The charging socket of a pool robot has a small screw cap. Once it is loose, wet fingers need something to lift it by. This part is that something, held under the screw in the middle of the cap.

- Screw: 2.2 mm, head 4.2 mm across, on a pad 6.2 mm across that stands 1.5 mm above the cap.
- The cap's radius is 14.4 mm; the grip must lie outside it and take a fingertip.
- Nothing may reach more than 79 mm from the screw, or it stands out past the robot's side.
- It must lie flat and be free to swing round the screw.
- Pull: 1 N, since the loose cap weighs only a few grams.
- Permanently in sun and chlorinated or salt water.

20,000 a year.

One length of 0.8 mm spring-hard stainless wire does it, in 316 for the salt water, bent in a single plane so that it lies flat over the cap.

The small end is an eye bent round 290° at 1.6 mm radius. Its 2.4 mm opening passes the screw, and the 4.2 mm head covers it. Driven home, the screw clamps the eye to the pad and it can't swing, so at assembly the driver runs it home and then back a quarter turn. At a pitch of 0.8 mm that leaves 0.2 mm of play. The thread that the screw has formed in the cap holds it there, with a grip of some tens of N·mm. A loose cap's 0.1 N, lifted at the far end of the ring, presses the eye on the head with about 2 N, which at 2.1 mm radius can't turn the screw with more than 4 N·mm. Whoever refits the screw must back it off again. The other end is a ring of 14 mm radius, open by 12°, with 27 mm inside for a fingertip. At both ends a short reverse bend of 1.5 mm radius brings the stem into line with the centre, so a pull doesn't twist the part sideways.

The centres are 57 mm apart. The ring starts 43 mm from the screw, clear of the cap, and ends at 71 mm, inside the 79 mm limit.

In a pull along the stem the open ring is the weak place: 1 N × 14 mm on 0.05 mm³ is 280 MPa. Soft 316 yields from about 200 MPa, hence the spring-hard wire, with a tensile strength of about 1,500 MPa. A hard tug will open it, which is acceptable for lifting a loose cap.

A pull straight up on the flat ring is worse for the stem, which bends at the edge of the screw's head: 1 N × 69 mm is about 1,400 MPa, and may leave even hard wire bent. A loose cap lifts long before that: its few grams are less than 0.1 N, which makes less than 140 MPa. A cap that is still on its thread must not be pulled by the ring.

The model, in build123d:

```python
"""Tether."""

import math
from build123d import *

def polar(radius, degrees, centre=(0, 0)):
    return centre[0] + radius * math.cos(math.radians(degrees)), centre[1] + radius * math.sin(math.radians(degrees))


WIRE_D = 0.8
TETHER = dict(eye=1.6, turn=1.5, ring=14, reach=57)  # the screw is backed off a quarter turn, so that the eye swings


def tether_bends():
    """From the eye under the cap's screw to the pull ring: ("feed", length) or ("bend", angle, radius)."""
    t = TETHER
    swing = lambda r: math.degrees(math.acos(t["turn"] / (r + t["turn"])))
    neck = lambda r: (r + t["turn"]) * math.sin(math.radians(swing(r)))
    return [("bend", 290, t["eye"]), ("bend", -swing(t["eye"]), t["turn"]), ("feed", t["reach"] - neck(t["eye"]) - neck(t["ring"])), ("bend", -swing(t["ring"]), t["turn"]), ("bend", 348, t["ring"])]


def tether_start():
    """Its first point and heading, so that the eye lies round the origin and the stem along +x."""
    heading = -sum(step[1] for step in tether_bends()[:2])
    return polar(TETHER["eye"], heading - 90), heading


(at, heading), edges = tether_start(), []
for kind, amount, *radius in tether_bends():
    if kind == "feed":
        edges.append(Edge.make_line(at, at := polar(amount, heading, at)))
        continue
    side = math.copysign(90, amount)
    centre = polar(radius[0], heading + side, at)
    points = [polar(radius[0], heading - side + amount * k / 2, centre) for k in range(3)]
    edges.append(Edge.make_three_point_arc(*points))
    at, heading = points[-1], heading + amount
path = Wire(edges)
with BuildPart() as tether:
    with BuildSketch(Plane(path @ 0, z_dir=path % 0)):
        Circle(WIRE_D / 2)
    sweep(path=path)

result = tether.part
```
